Design the round piece of a toddler's shape sorter. It goes through a 36 mm round opening in a 6 mm wall and drops on a plywood floor.

It must not pass the other three openings, whichever way it is held, and should be at least 1 mm a side too large for them. These are a 31 mm square, a pentagon 16.5 mm from centre to sides, and a triangle 13 mm from centre to sides and about 40 mm at its widest.

The piece is loose and will be chewed, thrown and wiped. By the toy standard it may not fit a cylinder 31.7 mm across in any position. 20,000 a year.

The diameter is squeezed from both sides. The opening allows 36 mm less some play; the pentagon, 33 mm across its inscribed circle, asks for at least 35 mm. So it is 35 mm, with 0.5 mm a side in its own opening. That also beats the small-parts cylinder by 3.3 mm.

Length decides what happens when the block is held sideways. At 26 mm its side view measures 43.6 mm corner to corner, or 43 mm after rounding, more than the pentagon or triangle spans anywhere. The square opening stops it too, as 35 mm won't lie across 31 mm, and turned to the diagonal the block is too thick.

It is a slice of beech dowel, drum sanded, which rounds the end edges 0.7 mm, and then painted. Solid beech has no joint to open when it is thrown.

The part in FreeCAD (millimetres):

```python
"""Round block."""

import FreeCAD as App
import Part
from FreeCAD import Vector

BLOCK_L = 26
BLOCK_R = 17.5
BLOCK_EDGE = 0.7  # the least that the sanding drum rounds a sawn slice's ends

block = Part.makeCylinder(BLOCK_R, BLOCK_L, Vector(0, 0, 0), Vector(0, 0, 1))
end_edges = [e for e in block.Edges if isinstance(e.Curve, Part.Circle)]

result = block.makeFillet(BLOCK_EDGE, end_edges)
Part.show(result)
```
